This part is the roof and both side walls of a live-catch rat trap, open to view but closed to the rat.

Datum: the middle of the roof's front edge, on its upper face.

1. Roof flat to 38 mm each side, then walls 15.3° off upright; length 274.7 mm. Bands close over both ends.
2. It stands in a tray 129 mm wide inside, whose floor is 89.5 mm below the datum. The side rims are folded over its lower edges, which may reach 8.5 mm above that floor. The folding tool needs 4.5 mm beside the rim.
3. At least half open; no gap over 12 mm.
4. Two 2.6 mm lever wires, 26.5 mm each side of the middle, dip through the roof up to 5.3 mm behind its front edge.
5. A 3 mm bar through both walls, 151 mm back and 16 mm down, pulls forward with 17 N.
6. A 1.6 mm wire hook hangs through the roof's middle, 243 mm back.
7. Outdoors, hosed down; 3,000 a year.

Half the surface must be open, yet the lower edges must fold like sheet. Punching the openings into DC01 sheet, 0.5 mm thick, gives both, since the margins stay plain.

The diamonds are 8.8 x 7.8 mm, with 0.9 mm strands and 2.2 mm of metal between their tips. There are 1,260 of them, 68% of roof and walls. They cut the blank from 306 g to 122 g. They are also the holes for the bar and the hook, so none needs drilling.

The walls run down at 15.3° and end in upright skirts, 57.8 mm from the middle. The plain edge below curls out and up as a gutter, 6.2 mm wide inside, where the rim can be folded over it with the tool beside it. Two front slots, 4 mm wide and 5.5 mm deep, clear the lever.

A cluster punch cuts a few diamonds at a time. The blank is then levelled, brushed and bent, and zinc plated last, so that the strands' cut edges are coated.

The model, in FreeCAD:

```python
"""Mesh body. The brief's datum lies at (0, -1.2, 90); y runs to the rear and z up."""

from math import atan, copysign, cos, degrees, radians, sin
import FreeCAD as App
import Part
from FreeCAD import Vector

T = 0.5                     # DC01 sheet, zinc plated after bending
BEND_R = 0.5                # inside radius of the bends at the roof's edges and at the skirts
K = 0.38                    # place of the neutral layer in a bend
BASE_W, RIM_H = 130, 10
BASE_L = 290
BASE_FRONT = -15
ROOF_X, ROOF_Z = 38, 90
SLOPE = 15.3                # walls off upright
SKIRT_X = 57.8              # their upright feet leave a gutter, in which the floor seam is folded and pinched
PITCH_X, PITCH_Y = 11, 9
STRAND = 0.9                # wider than expanded metal's, since flat strands are weaker than twisted ones
KNOT_L = 2.2                # metal between the blunt tips of two diamonds
ROWS = 28
CORNER_COLUMN, KNEE_COLUMN, LAST_COLUMN = 7, 20, 22     # half pitches from the middle
DOOR_BACK = -2.2
SLOT_W, SLOT_DEPTH = 4, 5.5         # room for the lever's knuckles
LEG_X = 26.5


def sind(angle):
    return sin(radians(angle))


def cosd(angle):
    return cos(radians(angle))


def gutter(radius, hand):
    """The mesh's lower edge, curled on the floor and up into the seam."""
    return [(hand * 180, radius), RIM_H - OUT_R - 1.5 * T - radius]


def diamond_at(column, row):
    """The middle of an opening of the body, in the flat."""
    return Vector(column * PITCH_X / 2, FIRST_ROW + (row + (column + 1) % 2 / 2) * PITCH_Y, 0)


MID_R, OUT_R = BEND_R + T / 2, BEND_R + T
MOUTH_Y = DOOR_BACK + OUT_R
REAR_Y = BASE_FRONT + BASE_L - 2 * T - BEND_R
FIRST_ROW = (MOUTH_Y + REAR_Y - (ROWS - 0.5) * PITCH_Y) / 2
SIDE_GUTTER_R = (BASE_W / 2 - T - SKIRT_X) / 2
WALL_L = (SKIRT_X - ROOF_X - OUT_R) / sind(SLOPE)
KNEE_Z = ROOF_Z - OUT_R - WALL_L * cosd(SLOPE)
WALL_U = ROOF_X + radians(90 - SLOPE) * (BEND_R + K * T)   # where the wall begins in the flat mesh
SKIRT_U = WALL_U + WALL_L + radians(SLOPE) * (BEND_R + K * T)
SKIRT = App.Placement(Vector(SKIRT_X, 0, KNEE_Z), App.Rotation(Vector(0, 1, 0), 90))
WALL = App.Placement(Vector(ROOF_X + OUT_R * cosd(SLOPE), 0, ROOF_Z - OUT_R * (1 - sind(SLOPE))),
                     App.Rotation(Vector(0, 1, 0), 90 - SLOPE))
STRAND_ANGLE = degrees(atan(PITCH_Y / PITCH_X))
DIAMOND_X, DIAMOND_Y = (PITCH_X - STRAND / sind(STRAND_ANGLE)) / 2, (PITCH_Y - STRAND / cosd(STRAND_ANGLE)) / 2
TIP_X = (PITCH_X - KNOT_L) / 2
TIP_Y = (DIAMOND_X - TIP_X) * PITCH_Y / PITCH_X
DIAMOND = [(TIP_X, -TIP_Y), (TIP_X, TIP_Y), (0, DIAMOND_Y), (-TIP_X, TIP_Y), (-TIP_X, -TIP_Y), (0, -DIAMOND_Y)]
KNOT_Z = ROOF_Z - T / 2
BODY = [ROOF_X, (SLOPE - 90, MID_R), WALL_L, (-SLOPE, MID_R), KNEE_Z - 1.5 * T - SIDE_GUTTER_R, *gutter(SIDE_GUTTER_R, 1)]


def bend_point(turn, radius, side):
    """A point of a bend that starts at the origin along x, off its middle line by side (to the left)."""
    centre = copysign(radius, turn)
    return Vector((centre - side) * sind(turn), centre - (centre - side) * cosd(turn), 0)


def run(place, length, *steps):
    """Sheet along a line of straights (a length) and bends (degrees to the left, radius)."""
    pieces = []
    right, left = Vector(0, -T / 2, 0), Vector(0, T / 2, 0)
    for step in steps:
        if isinstance(step, tuple):
            turn, radius = step
            right_mid, right_end = [bend_point(a, radius, -T / 2) for a in (turn / 2, turn)]
            left_mid, left_end = [bend_point(a, radius, T / 2) for a in (turn / 2, turn)]
            outline = Part.Wire([
                Part.Arc(right, right_mid, right_end).toShape(),
                Part.LineSegment(right_end, left_end).toShape(),
                Part.Arc(left_end, left_mid, left).toShape(),
                Part.LineSegment(left, right).toShape(),
            ])
            end = bend_point(turn, radius, 0)
        else:
            turn, end = 0, Vector(step, 0, 0)
            outline = Part.makePolygon([right, right + end, left + end, left, right])
        piece = Part.Face(outline).extrude(Vector(0, 0, length))
        piece.Placement = place
        pieces.append(piece)
        place = place * App.Placement(end, App.Rotation(Vector(0, 0, 1), turn))
    return pieces[0].multiFuse(pieces[1:])


fields = [(App.Placement(Vector(0, 0, ROOF_Z), App.Rotation()), 0, range(CORNER_COLUMN + 1)),
          (WALL, WALL_U, range(CORNER_COLUMN, KNEE_COLUMN + 1)),
          (SKIRT, SKIRT_U, range(KNEE_COLUMN, LAST_COLUMN + 1))]

# roof, wall and gutter
body = run(App.Placement(Vector(0, MOUTH_Y, KNOT_Z), App.Rotation(Vector(1, 0, 0), 90)), MOUTH_Y - REAR_Y, *BODY)

# knuckle slot
slot = Part.makeBox(SLOT_W, 2 * SLOT_DEPTH, T, Vector(LEG_X - SLOT_W / 2, MOUTH_Y - SLOT_DEPTH, ROOF_Z - T))
body = body.cut(slot)

corners = [Vector(x, y, 0) for x, y in DIAMOND]
diamond = Part.Face(Part.makePolygon(corners + corners[:1])).extrude(Vector(0, 0, -MID_R))
for face, start, columns in fields:
    openings = []
    for column in columns:
        for row in range(ROWS):
            opening = diamond.copy()
            opening.Placement = face * App.Placement(diamond_at(column, row) - Vector(start, 0, 0), App.Rotation())
            openings.append(opening)
    body = body.cut(openings)

result = body.fuse(body.mirror(Vector(0, 0, 0), Vector(1, 0, 0)))
Part.show(result)
```
